Cargo hangs under a quadcopter from this part, which gives it a flat face with M3 threads. Datum: centre of the face, x aft, y right.

- Cargo screws: M3 on a 30.5 mm square, standing 4 to 7 mm in. The aircraft's bottom plate, 3 mm thick, has 3.4 mm holes behind them.
- The plate offers four M3 threads through its thickness at (±16, ±8.5).
- The plate's underside is 6 mm above the ground; keep the face at least 1 mm clear.
- Door clips lie under the plate from x = −10.5 to 0.5, from 17.4 mm outward on both sides. A fingernail must reach them.
- Screw heads 5.7 mm across stand at (15, ±25) and (−25.3, ±15.3).
- Load: 3.5 kg, which rises to about 65 N in a full-thrust climb.
- Outdoors, dry; 20,000 a year.

The 65 N pull is shared by four threads, 16 N each, and must not draw them out of the plastic. I mould the adapter in PA6-GF30, 4 mm thick, so its face stays 2 mm off the ground.

The threads are brass inserts, 4 mm long, with their heads on the plate side. The load pulls each head onto the nylon: 16 N on a ring of 11 mm² is 1.5 MPa. A long screw passes on into the plate's hole.

The adapter's own screws sit in 2 mm deep recesses, so their heads don't reach the cargo face. Seats for steel bushes under their heads let the clamp pass metal to metal, so the nylon can't creep loose.

The outline is 42 mm square. Notches 22 mm wide on two sides reach in to 16.5 mm and free the door clips. A central opening and pockets in the hidden face save material.

The part in CadQuery (millimetres):

```python
"""Cargo adapter. A plain face with four M3 inserts on the 30.5 mm square. The cargo's screws may stand 4 to 7 mm into it, through the inserts and into holes in the bottom plate.
Steel bushes take the clamp of its own screws, and two notches pass the doors' clips"""

import math
import cadquery as cq

ADAPTER_T = 4
KNURL_BITE = 0.08  # knurled brass is drawn plain, near the root of its knurl
STACK_PITCH = 30.5  # the standard square of flight stacks

ADAPTER_SCREWS = [(16, 8.5), (16, -8.5), (-16, 8.5), (-16, -8.5)]  # tapped in the bottom plate
FOOT_BUSH_D = 4.5

ADAPTER_HALF, ADAPTER_SEAT, ADAPTER_NOTCH, INSERT_D, INSERT_HEAD = 21, 2, (11, 16.5), 4, (5.5, 0.6)
ADAPTER_BUSH_D, ADAPTER_CORES = FOOT_BUSH_D, ((13.3, 20, 3), (15.5, 7, 7))  # each pair of pockets: distance from the middle, length, width


def outline(plane, by=0):
    """The notched outline, with its edges moved inward."""
    a, x, y = ADAPTER_HALF - by, ADAPTER_NOTCH[0] + by, ADAPTER_NOTCH[1] - by
    corner, lip, root = 5 - by, 1.5 - by, 1 + by
    return (
        plane.moveTo(a, corner - a)
        .lineTo(a, a - corner).tangentArcPoint((-corner, corner))
        # right notch
        .lineTo(x + lip, a).tangentArcPoint((-lip, -lip))
        .lineTo(x, y + root).tangentArcPoint((-root, -root))
        .lineTo(root - x, y).tangentArcPoint((-root, root))
        .lineTo(-x, a - lip).tangentArcPoint((-lip, lip))
        # tail
        .lineTo(corner - a, a).tangentArcPoint((-corner, -corner))
        .lineTo(-a, corner - a).tangentArcPoint((corner, -corner))
        # left notch
        .lineTo(-x - lip, -a).tangentArcPoint((lip, lip))
        .lineTo(-x, -y - root).tangentArcPoint((root, root))
        .lineTo(x - root, -y).tangentArcPoint((root, -root))
        .lineTo(x, lip - a).tangentArcPoint((lip, -lip))
        .lineTo(a - corner, -a).tangentArcPoint((corner, corner))
        .close()
    )


def adapter_cores():
    """The pockets in the face that lies against the plate."""
    (y, long, wide), (x, across, deep) = ADAPTER_CORES
    plans = (
        cq.Sketch()
        .push([(0, -y), (0, y)]).rect(long, wide).reset()
        .push([(-x, 0), (x, 0)]).rect(deep, across).reset()
        .vertices().fillet(1).reset()
    )
    return cq.Workplane("XY", origin=(0, 0, ADAPTER_T)).placeSketch(plans).extrude(ADAPTER_SEAT - ADAPTER_T, taper=2)


plate = outline(cq.Workplane("XY"), ADAPTER_T * math.tan(math.radians(3)))
plate = outline(plate.workplane(offset=ADAPTER_T)).loft(ruled=True)

window = cq.Workplane("XY").placeSketch(cq.Sketch().rect(20, 20).vertices().fillet(4).reset()).extrude(ADAPTER_T, taper=5)

seat = cq.Solid.makeCone(3.15, 3.05, ADAPTER_SEAT)
seats = cq.Workplane("XY").pushPoints(ADAPTER_SCREWS).eachpoint(lambda loc: seat.moved(loc))

adapter = (
    plate.cut(window)
    .cut(seats)
    .cut(adapter_cores())
    .faces(">Z").workplane(origin=(0, 0, 0))
    .pushPoints(ADAPTER_SCREWS)
    .hole(ADAPTER_BUSH_D)
    # The holes for headed inserts, which the load draws onto their heads
    .faces(">Z").workplane(origin=(0, 0, 0))
    .rarray(STACK_PITCH, STACK_PITCH, 2, 2)
    .cboreHole(INSERT_D - KNURL_BITE, INSERT_HEAD[0] + KNURL_BITE, INSERT_HEAD[1])
)

result = adapter
```
